- The skid's pump pushes liquid through this fitting to drive a piston down a glass column.
- It screws level into the rim of a steel flange. Datum: a flat, 20 mm across, milled in that rim.
- In the flat is an M12 × 1 hole, threaded 16 mm deep. Round its mouth is a seat, 15.5 mm across and 1.2 mm deep, with an O-ring of 12 × 1.5 mm.
- Beyond the thread the liquid goes on through a 3.5 mm duct, which should remain the narrowest place.
- The hose ends in a tri-clamp 25 ferrule: rim 25 mm, gasket groove on 20.2 mm, back sloped at 20°. There must be room behind the rim for the clamp.
- Up to 8 bar, with buffer, sodium hydroxide or 20% ethanol, at 2 to 30 °C.
- Hand tools only.
- Yearly need: 100.

This line carries driving liquid, not product, so the joint can seal at the face of the flange, outside the thread. The underside of the hexagon squeezes the O-ring from 1.5 to 1.2 mm, or 20%, and then stops on steel. The stud is 14 mm long in 16 mm of thread, so it can't bottom before the hexagon seats.

The hexagon is 17 mm across flats, enough to cover the 15.5 mm seat. Its corners would measure 19.6 mm, so they are turned down to 19 mm and sit inside the 20 mm flat.

The bore is 6 mm. That is about three times the area of the duct behind it, so the fitting doesn't throttle the flow. It leaves 2.3 mm of wall at the thread relief, the thinnest place.

The gasket face stands 43 mm off the flange. A 17 mm band sits on the 12 mm neck, and beyond it 13 mm of neck stays free for the clamp. The part is turned from 316L, for the salt and caustic, and polished.

The part in build123d (millimetres):

```python
"""Hydraulic inlet."""

from math import radians, tan
from build123d import *

FERRULE_D, FERRULE_EDGE, FERRULE_BACK, FERRULE_NECK, GASKET_D, GASKET_R = 25, 3.6, 20, 12, 20.2, 1.6
PORT_D = 12
PORT_PITCH = 1
INLET_STUD = 14
HEX_AF = 17
HEX_D = 19
INLET_L = 43
INLET_HEX_L = 14
INLET_BAND = (17, 24)
INLET_BORE = 6
FERRULE_ROOT = FERRULE_EDGE + (FERRULE_D - FERRULE_NECK) / 2 * tan(radians(FERRULE_BACK))
CUT = Mode.SUBTRACT


class Round(BasePartObject):
    """A cylinder or ring of diameter d on the z axis, from z0 up to z1."""

    def __init__(self, d, z0, z1, bore=0, mode=Mode.ADD):
        with BuildPart() as p:
            with BuildSketch(Plane.XY.offset(z0)):
                Circle(d / 2)
                if bore:
                    Circle(bore / 2, mode=CUT)
            extrude(amount=z1 - z0)
        super().__init__(p.part, mode=mode)


def rims(p, d, *heights):
    """The round edges of diameter d at these heights."""
    return [e for e in p.edges().filter_by(GeomType.CIRCLE) if abs(2 * e.radius - d) < 0.001 and any(abs(e.arc_center.Z - z) < 0.001 for z in heights)]


def ferrule(foot, face):
    """Tri-clamp 25 on its neck, between these heights."""
    with BuildPart() as p:
        with BuildSketch(Plane.XZ):
            Polygon((0, foot), (FERRULE_NECK / 2, foot), (FERRULE_NECK / 2, face - FERRULE_ROOT), (FERRULE_D / 2, face - FERRULE_EDGE), (FERRULE_D / 2, face), (0, face), align=None)
            with Locations((GASKET_D / 2, face)):
                Circle(GASKET_R, mode=CUT)
        revolve(axis=Axis.Z)
    return p.part


def fitting(stud, hexagon):
    """A hexagon on z = 0 with an M12 x 1 stud and its relief below."""
    with BuildPart() as p:
        with BuildSketch():
            RegularPolygon(HEX_AF / 2, 6, major_radius=False)
            Circle(HEX_D / 2, mode=Mode.INTERSECT)
        extrude(amount=hexagon)
        Round(PORT_D, -stud, 0)
        Round(PORT_D, -2 * PORT_PITCH, 0, PORT_D - 1.4 * PORT_PITCH, CUT)
        chamfer(rims(p, PORT_D, -stud), 0.7)
    return p.part


with BuildPart() as p:
    add(fitting(INLET_STUD, INLET_HEX_L))
    add(ferrule(INLET_HEX_L, INLET_L))
    Round(HEX_AF, *INLET_BAND)
    Hole(INLET_BORE / 2)

result = p.part
```
